This shaft carries a 150 mm drive wheel and takes its torque from a gearbox. All positions are measured outward from the gearbox's mounting face.

- Gearbox shaft: 14 mm diameter, ends at 30, with a 5 mm key from 4 to 27. The gearbox's pilot ends at 2.
- Two 6003 bearings (17 × 35 × 10, inner ring 22.8 across) at 34 to 44 and 60 to 70.
- Loose spacers, 17.1 bore, fill 44 to 60 and 70 to 73.
- Wheel hub: 17 mm bore with a 5 mm keyway, from 73 to 91. It must be held endways.
- Room: 30 mm diameter inboard of the bearings; nothing beyond 114.
- Worst load: 400 N radially at 75, 240 N sideways at the tyre's 75 mm radius, and 12 N m of torque, reversing.
- Paper dust, indoors. 120 needed yearly.

One nut should clamp bearings, spacers and hub in a single stack, so the shaft needs a shoulder at one end and a thread at the other. It is turned from C45 and ground at 17 mm for the bearings. No grinding wheel can leave a sharp corner between this seat and the shoulder, and the bearing's own corner clears a radius of only 0.3 mm; a larger one would hold the ring off the shoulder. So the seat has an undercut against the shoulder, 2 mm wide and 0.2 mm deep. Its 0.4 mm radius rises only 0.2 mm above the seat, which the bearing's corner clears.

The head is 22 mm across: enough to press on the inner ring without touching the seal. It is bored 14 mm for the gearbox shaft, with 1 mm left beyond the shaft's end. The 4 mm wall is slotted right through for the key, which is simpler than broaching a blind hole.

The seat stops at 90, 1 mm inside the hub's face, so the washer bears on the hub. An M12 thread follows, with a relief groove before it. The wheel's keyway is 14 mm long and 3 mm deep.

Bending at the outer bearing is 400 × 10 + 240 × 75 = 22,000 N mm. On a 17 mm section that is 46 MPa, and about the same at the keyway, which is low for this steel. The undercut, 16.6 mm across, lies at the inner bearing, where there is hardly any bending; the torque puts 13 MPa of shear on it.

The model, in build123d:

```python
"""Axle. The gearbox's keyed shaft enters its head; the wheel is keyed on the other end.
z points outward from the head's shoulder, which stands 34 from the gearbox's mounting face."""

from build123d import *

UP = (0, 0, 1)
LEAD_IN = 0.5
WHEEL_BEARING, WHEEL_BEARING_AT = (17, 35, 10, 22.8), (34, 60)  # 6003: bore, outside, width, inner ring; from the gearbox face
HUB_AT = 73
HUB_L = 18
AXLE_KEY = (5, 14)
KEY_PLAY = 0.08
GEARBOX_PILOT = (40, 2)
GEARBOX_SHAFT = (14, 30)
GEARBOX_KEY = 5
UNDERCUT = (2, 0.2, 0.4)  # lets the grinding wheel run out at the shoulder: width, depth, corner radius


def facing(point, way, across=None):
    """A place whose z points along way."""
    return (Plane(point, across, way) if across else Plane(point, z_dir=way)).location


def peg(d, points, way, length, mode=Mode.ADD):
    with Locations(*[facing(p, way) for p in points]):
        Cylinder(d / 2, length, align=(Align.CENTER, Align.CENTER, Align.MIN), mode=mode)


def drill(d, points, way, depth):
    peg(d, points, way, depth, Mode.SUBTRACT)


def sink(d, points, way, depth=LEAD_IN):
    """A 90 degree chamfer or countersink at the mouth of holes of diameter d."""
    with Locations(*[facing(p, way) for p in points]):
        Cone(d / 2 + depth, d / 2, depth, align=(Align.CENTER, Align.CENTER, Align.MIN), mode=Mode.SUBTRACT)


def figure(points, plane=Plane.XY, inset=0):
    """A closed outline through (u, v) or (u, v, corner radius)."""
    with BuildSketch() as s:
        Polygon(*[p[:2] for p in points], align=None)
        for p in points:
            if len(p) > 2:
                fillet(s.vertices().sort_by_distance((*p[:2], 0))[0], p[2])
        if inset:
            offset(amount=-inset, kind=Kind.INTERSECTION)
    return plane * s.sketch


def turned(profile):
    """A round piece about z, from its (radius, z) outline."""
    with BuildPart() as p:
        revolve(figure(profile, Plane.XZ), Axis.Z)
    return p.part


AXLE_HEAD, AXLE_SEAT, AXLE_END = GEARBOX_PILOT[1] + 0.5 - WHEEL_BEARING_AT[0], HUB_AT + HUB_L - 1 - WHEEL_BEARING_AT[0], 75
AXLE = [(5, AXLE_END), (6, AXLE_END - 1), (6, AXLE_SEAT + 3), (4.7, AXLE_SEAT + 3), (4.7, AXLE_SEAT), (8, AXLE_SEAT), (8.5, AXLE_SEAT - LEAD_IN), (8.5, UNDERCUT[0]), (8.5 - UNDERCUT[1], UNDERCUT[0] - 0.75), (8.5 - UNDERCUT[1], 0, UNDERCUT[2]), (11, 0), (11, AXLE_HEAD + LEAD_IN), (10.5, AXLE_HEAD)]
AXLE_SOCKET, AXLE_KEY_AT = GEARBOX_SHAFT[1] - 1.5, HUB_AT + HUB_L / 2 - WHEEL_BEARING_AT[0] - 0.5


def solid_of(skin):
    return turned([(0, skin[0][1]), *skin, (0, skin[-1][1])])


with BuildPart() as p:
    add(solid_of(AXLE))
    drill(GEARBOX_SHAFT[0], [(0, 0, AXLE_HEAD)], UP, AXLE_SOCKET)
    sink(GEARBOX_SHAFT[0], [(0, 0, AXLE_HEAD)], UP)
    with BuildSketch(Plane.YZ.offset(3)):
        with Locations((0, AXLE_HEAD)):
            SlotOverall(2 * AXLE_SOCKET - 2, GEARBOX_KEY + KEY_PLAY, rotation=90)
    extrude(amount=10, mode=Mode.SUBTRACT)
    with BuildSketch(Plane.YZ.offset(WHEEL_BEARING[0] / 2 - 3)):  # keyway to DIN 6885
        with Locations((0, AXLE_KEY_AT)):
            SlotOverall(AXLE_KEY[1], AXLE_KEY[0], rotation=90)
    extrude(amount=5, mode=Mode.SUBTRACT)

result = p.part
```
